- Takes drive from a motor pinion and passes it on, slower, in a servo's gear train. It turns freely on a fixed 1.5 mm steel pin.
- Datum: this gear's underside, 0.1 mm above the boss it rests on.
- Driver: brass, 9 teeth, module 0.3, 20°, shift +0.35, 8.4 mm away, teeth from -1.4 to 1.4 mm.
- Driven wheel: 48 teeth, module 0.3, 20°, shift -0.35, 9 mm away, face from 1.6 to 3.3 mm.
- Above: another gear on the same pin, with a 3 mm collar whose face is 3.9 mm up.
- Room round the pin at the bottom: 7.5 mm radius.
- Speed up to 2,600 rpm. At stall 2.7 N comes in and about 10 N goes out.
- Greased; 2,000 a year.

This is the fastest gear on a pin and one of the least loaded, so low friction counts for more than strength. Acetal runs on steel with little grease and needs no bush.

The centres fix the teeth: 47 on the wheel, 12 on the small gear above it. Both are moulded in one piece, and both toothings and the bore lie in the same half of the mould, so they run true to each other. The bore is 1.53 mm, 0.03 mm of play on the pin.

The wheel is 1 mm thick. That leaves 0.6 mm to the driven wheel passing above. The small gear runs from 1 to 3.5 mm and covers the driven wheel's whole face, with about 0.77 mm of wall between bore and tooth root. A 3 mm collar on top meets the next gear's collar, so they rub at a small radius. Six 2.2 mm holes go through the web.

The part in build123d (millimetres):

```python
"""First gear."""

import math
from build123d import *

STAGES = [(0.3, 9, 47, 20, 0.35, 0.08), (0.3, 12, 48, 20, 0.35, 0.06), (0.4, 10, 35, 25, 0.2, 0.04), (0.55, 10, 30, 25, 0.2, 0.04)]
ADDENDUM, FLANK_DEPTH = 0.95, 0.85  # in modules; a full round root lies under the flanks
PIN1_D = 1.5
RUN_PLAY, END_PLAY = 0.03, 0.1  # across a gear's bore, which a ground core pin forms, and at each of its ends
WHEEL_GAP = 0.6  # between wheels that pass over each other; 0.3 is left when all end play is used up
FIRST_FACE = 1
SECOND_FACE = 1.7
FIRST_Z = 22.2
SECOND_Z = FIRST_Z + FIRST_FACE + WHEEL_GAP
THIRD_Z = OUTPUT_Z = SECOND_Z + SECOND_FACE + WHEEL_GAP
FIRST_H, FIRST_COLLAR = THIRD_Z - END_PLAY - FIRST_Z, (3, 0.3)  # the third gear runs on the collar
FIRST_HOLES, FIRST_HOLE_D, FIRST_HOLE_R = 6, 2.2, 4.2


def polar(r, angle):
    return r * math.cos(angle), r * math.sin(angle)


def up(z):
    return Plane.XY.offset(z)


def discs(plane, d, *places):
    with BuildSketch(plane) as sketch:
        with Locations(*(places or [(0, 0)])):
            Circle(d / 2)
    return sketch.sketch


def toothed(plane, module, teeth, angle, shift, thinning, phase):
    """Involute spur teeth with full round roots; phase 0 puts a tooth on +x, 0.5 a gap."""
    alpha, pitch, gap = math.radians(angle), module * teeth / 2, math.pi / teeth
    base, tip = pitch * math.cos(alpha), pitch + module * (shift + ADDENDUM)
    foot = max(base, pitch + module * (shift - FLANK_DEPTH))

    def half(r):
        roll = math.acos(min(base / r, 1))
        return (math.pi / 2 + 2 * shift * math.tan(alpha) - thinning) / teeth + math.tan(alpha) - alpha - math.tan(roll) + roll

    roll = math.acos(base / foot)
    lean = roll + gap - half(foot)
    root = base * (1 / math.cos(lean) - math.tan(lean) + math.tan(roll))  # bottom of the arc that blends into both flanks
    radii = [foot + (tip - foot) * k / 4 for k in range(5)]
    with BuildSketch(plane) as sketch:
        with BuildLine():
            for k in range(teeth):
                middle = 2 * gap * (k + phase)
                rising = Spline(*[polar(r, middle - half(r)) for r in radii])
                falling = Spline(*[polar(r, middle + half(r)) for r in reversed(radii)])
                ThreePointArc(rising @ 1, polar(tip, middle), falling @ 0)
                ThreePointArc(falling @ 1, polar(root, middle + gap), polar(foot, middle + 2 * gap - half(foot)))
        make_face()
    return sketch.sketch


def pinion_teeth(z, stage):
    module, teeth, _, angle, shift, thinning = STAGES[stage]
    return toothed(up(z), module, teeth, angle, shift, thinning, 0)


def wheel_teeth(z, stage):
    module, _, teeth, angle, shift, thinning = STAGES[stage]
    return toothed(up(z), module, teeth, angle, -shift, thinning, 0.5)


collar = FIRST_H - FIRST_COLLAR[1]
with BuildPart() as gear:
    extrude(wheel_teeth(0, 0), FIRST_FACE)
    extrude(pinion_teeth(FIRST_FACE, 1), collar - FIRST_FACE)
    extrude(discs(up(collar), FIRST_COLLAR[0]), FIRST_COLLAR[1])
    Hole((PIN1_D + RUN_PLAY) / 2)
    with PolarLocations(FIRST_HOLE_R, FIRST_HOLES):
        Hole(FIRST_HOLE_D / 2)

result = gear.part
```
